- Planet gear of the fast stage in an AGV wheel drive; three share the load.
- Meshes with a 17-tooth sun inside and a 97-tooth ring outside, both module 1 with a 20° pressure angle. Its axis runs 28.5 mm from the sun's.
- The sun's worst torque is 8 N m, in both directions.
- A drawn-cup needle bearing, 14 mm outside and 10 wide, is pressed into it.
- Thrust washers, 24 mm across, lie against both sides. Between them are 12.2 mm, of which 0.2 must stay free.
- Spins at about 1,100 rpm on its pin, in gear oil.
- 1,200 a year.

The centre distance fixes the teeth: 2 × 28.5 − 17 = 40 of module 1, with a tip diameter of 42 mm. Each is made 0.05 mm thinner than nominal, for running play.

One mesh carries 8 / (3 × 0.0085) = 314 N. Over a 12 mm face that bends the teeth with about 67 MPa, so wear matters more than breakage. Every tooth meets both sun and ring on each turn. I choose 16MnCr5, turned, hobbed and case-hardened.

The bore is 13.988 mm, a light press for the needle cup, which sits 1 mm inside each face and so cannot touch the washers. Hardening moves the metal a little, so bore and both faces are ground afterwards: the bore to keep the teeth true to the pin, the faces because they slide on the washers. The body stays solid, and the tips are broken 0.3 mm at both ends.

The model, in CadQuery:

```python
"""First planet."""

import math
import cadquery as cq

EDGE = 0.5
MOUTH = 0.3
GRIP = 0.012
PRESSURE_ANGLE = 20


def polar(radius, angle):
    return (radius * math.cos(math.radians(angle)), radius * math.sin(math.radians(angle)))


def tip_of(gear):
    module, teeth, backlash = gear
    return module * (teeth + 2)


def flank(gear, inner, outer, steps=6):
    """(radius, angle from the tooth's middle) along an involute flank, with a radial foot from inner to the base circle."""
    module, teeth, backlash = gear
    pitch, angle = module * teeth / 2, math.radians(PRESSURE_ANGLE)
    base = pitch * math.cos(angle)
    half = (math.pi * module / 2 - backlash) / (2 * pitch) + math.tan(angle) - angle
    high = math.sqrt((outer / base) ** 2 - 1)
    rolls = [high * k / steps for k in range(steps + 1)]
    points = [(base * math.hypot(1, t), math.degrees(half - t + math.atan(t))) for t in rolls]
    return [(inner, points[0][1])] + points


def toothed(gear, outer):
    """The outline of a spur gear with a tooth on +x."""
    module, teeth, backlash = gear
    inner = module * (teeth - 2.5) / 2
    side, step = flank(gear, inner, outer), 360 / teeth
    outline = cq.Workplane("XY").moveTo(*polar(inner, -side[0][1]))
    for k in range(teeth):
        rise, fall = ([polar(r, k * step + way * a) for r, a in side] for way in (-1, 1))
        outline = (
            outline.lineTo(*rise[1])
            .spline(rise[2:], includeCurrent=True)
            .threePointArc(polar(outer, k * step), fall[-1])
            .spline(fall[-2:0:-1], includeCurrent=True)
            .lineTo(*fall[0])
            .threePointArc(polar(inner, (k + 0.5) * step), polar(inner, (k + 1) * step - side[0][1]))
        )
    return outline.close()


HK1010_OUTSIDE = 14
PLANET_1 = (1, 40, 0.05)  # module, teeth, backlash
PLANET_1_W = 12

blank = (
    cq.Workplane("XY")
    .circle(tip_of(PLANET_1) / 2)
    .circle((HK1010_OUTSIDE - GRIP) / 2)
    .extrude(PLANET_1_W)
    .faces("|Z")
    .edges(cq.selectors.RadiusNthSelector(0))
    .chamfer(EDGE)
    .faces("|Z")
    .edges(cq.selectors.RadiusNthSelector(-1))
    .chamfer(MOUTH)
)

# the teeth run past the blank, which gives them their tips
teeth = toothed(PLANET_1, tip_of(PLANET_1) / 2 + 0.1 * PLANET_1[0]).extrude(PLANET_1_W)

result = blank.intersect(teeth)
```
